This part joins a landing leg to the underside of the drone's frame. A bent leg must come out with hand tools while the part stays on.

Put the origin where the leg's axis meets the frame's underside, with x along the leg's heading seen from above. The leg is an 18 mm aluminium tube with a 1.5 mm wall, sloping 42° below level; its upper end lies 15 mm from the origin along the axis. Its foot is bolted to a skid, which ties it to the foot of the other leg on that side. The frame offers three M4 threads, at (-6, 21), (-6, -21) and (-24, 0).

In the worst landing the ground pushes up with 270 N at the foot, 111 mm ahead in x and 97 mm to one side. The same part serves all corners, so that side can be either.

It gets mud, spray and sun. 4,800 a year are needed.

With 4,800 a year and a slanting tube seat on a flat foot, moulding beats machining. PA6-GF30 gives the stiffness; its strength in the worst landing is to be proved by a drop test.

The seat is a sleeve of 24 mm round the 18 mm leg, so 3 mm of wall. It ends 52 mm from the origin and grips 37 mm of tube, and its bore closes in at 15 mm, where the leg stops. A 2 mm slit along the underside and two lugs with an M4 pinch bolt clamp the leg, so one bolt frees it from this part. In the worst landing the foot's offset twists the leg in its seat with 270 N × 97 mm × cos 42° = 19 N m. With 1.5 kN in the bolt and a friction of 0.2 the clamp holds about 17 N m, so it relies on the skid to keep the leg from turning.

The flange is 4.5 mm thick at its middle and holds three M4 screws. It runs forward to a rounded nose ahead of them, which bears on the frame when the foot is pushed up. The part is symmetrical about the leg's heading, so one mould serves left and right.

CAD program (CadQuery, mm):

```python
"""Leg socket. Bolts under the belly plate and pinches the top of a leg."""

import math
import cadquery as cq


def sin(degrees):
    return math.sin(math.radians(degrees))


def cos(degrees):
    return math.cos(math.radians(degrees))


def tan(degrees):
    return math.tan(math.radians(degrees))


CLEAR = {3: 3.4, 4: 4.5, 5: 5.5}  # clearance holes for metric screws
ARM_Z = 284
PLATE_T, BAY_H = 2, 40
BAY_Z = ARM_Z - BAY_H / 2
BELLY_Z = BAY_Z - PLATE_T
LEG_D = 18
LEG_WALL = 1.5
LEG_RAKE = 39.5
LEG_START = 15
LEG_X = 96
SKID_X = 237
SKID_Z = 16
LEG_DROP = math.hypot(SKID_X - LEG_X, BELLY_Z - SKID_Z)
LEG_SLOPE = math.degrees(math.asin(cos(LEG_RAKE) * (BELLY_Z - SKID_Z) / LEG_DROP))
LEG_SOCKET_D, LEG_SOCKET_L, LEG_ROOF, LEG_FLANGE_T, LEG_FLANGE_R, LEG_FLANGE_DRAFT = 24, 52, 3, 4.5, 7, 0.5
LEG_BOLTS = [(-6, -21), (-6, 21), (-24, 0)]
LUG_D, LUG_W, LUG_ALONG, LUG_DROP, LUG_SLIT = 11, 10, 45, 16.5, 2

ACROSS = (sin(LEG_SLOPE), 0, cos(LEG_SLOPE))
ALONG = (cos(LEG_SLOPE), 0, -sin(LEG_SLOPE))
LEG_AXIS = cq.Plane(origin=(0, 0, 0), xDir=ACROSS, normal=ALONG)  # in a leg socket
LEG_SECTION = cq.Plane(origin=(0, 0, 0), xDir=ALONG, normal=(0, 1, 0))  # x runs down the leg
LUG = cq.Plane(origin=LEG_AXIS.toWorldCoords((-LUG_DROP, 0, LUG_ALONG)), xDir=ACROSS, normal=(0, 1, 0))


def below(z):
    """A block that fills the space under a height."""
    return cq.Workplane("XY").workplane(offset=z).rect(300, 300).extrude(-150)


def leg_socket_core():
    """The leg's seat, the room behind it and the clamp's slit."""
    point = LEG_D / 2 / tan(118 / 2)  # the drill's point
    seat = (
        cq.Workplane(LEG_SECTION)
        .polyline([
            (LEG_START - point, 0),
            (LEG_START, LEG_D / 2),
            (LEG_START + LEG_SOCKET_L, LEG_D / 2),
            (LEG_START + LEG_SOCKET_L, 0),
        ])
        .close()
        .revolve(360, (0, 0, 0), (1, 0, 0))
    )
    room = (
        cq.Workplane(LEG_SECTION)
        .polyline([
            (-LEG_START, 0),
            (-LEG_START, LEG_D / 2 - 2),
            (LEG_START, LEG_D / 2 - LEG_WALL),
            (LEG_START, 0),
        ])
        .close()
        .revolve(360, (0, 0, 0), (1, 0, 0))
    )
    slit = (
        cq.Workplane(LEG_AXIS)
        .workplane(offset=LEG_SOCKET_L + 1)
        .center(-LUG_DROP, 0)
        .rect(2 * LUG_DROP, LUG_SLIT)
        .extrude(-26, taper=0.6)
    )
    return seat.union(room).union(slit).intersect(below(-LEG_ROOF))


def leg_socket_plate():
    """The flange, its underside drafted to both sides."""
    (side_x, side_y), (back_x, _) = LEG_BOLTS[1:]
    flange = (
        cq.Workplane("XY")
        .polyline([
            (side_x + 5, -side_y - 10),
            (22, 0),
            (side_x + 5, side_y + 10),
            (side_x - 7, side_y + 7),
            (back_x - 11, 0),
            (side_x - 7, -side_y - 7),
        ])
        .close()
        .extrude(-LEG_FLANGE_T - 1)
        .edges("|Z and (not >X)").fillet(LEG_FLANGE_R)
        .edges("|Z and >X").fillet(12)
    )
    reach = 40
    edge_z = -LEG_FLANGE_T + reach * tan(LEG_FLANGE_DRAFT)
    draft = (
        cq.Workplane("YZ")
        .polyline([(-reach, 1), (-reach, edge_z), (0, -LEG_FLANGE_T), (reach, edge_z), (reach, 1)])
        .close()
        .extrude(50, both=True)
    )
    return flange.intersect(draft)


def leg_socket_moulding():
    lug = (
        cq.Workplane(LUG)
        .center(3, 0)
        .slot2D(6 + LUG_D, LUG_D)
        .extrude(LUG_W / 2, both=True, taper=2)
    )
    return (
        cq.Workplane(LEG_AXIS)
        .workplane(offset=LEG_SOCKET_L)
        .circle(LEG_SOCKET_D / 2)
        .extrude(-LEG_SOCKET_L - LEG_SOCKET_D)
        .intersect(below(-1))
        .union(leg_socket_plate())
        .union(lug)
        .cut(leg_socket_core())
    )


lug_hole = cq.Workplane(LUG).circle(CLEAR[4] / 2).extrude(LUG_W / 2, both=True)
bolt_holes = cq.Workplane("XY").pushPoints(LEG_BOLTS).circle(CLEAR[4] / 2).extrude(-LEG_FLANGE_T - 1)

result = leg_socket_moulding().cut(lug_hole).cut(bolt_holes)
```
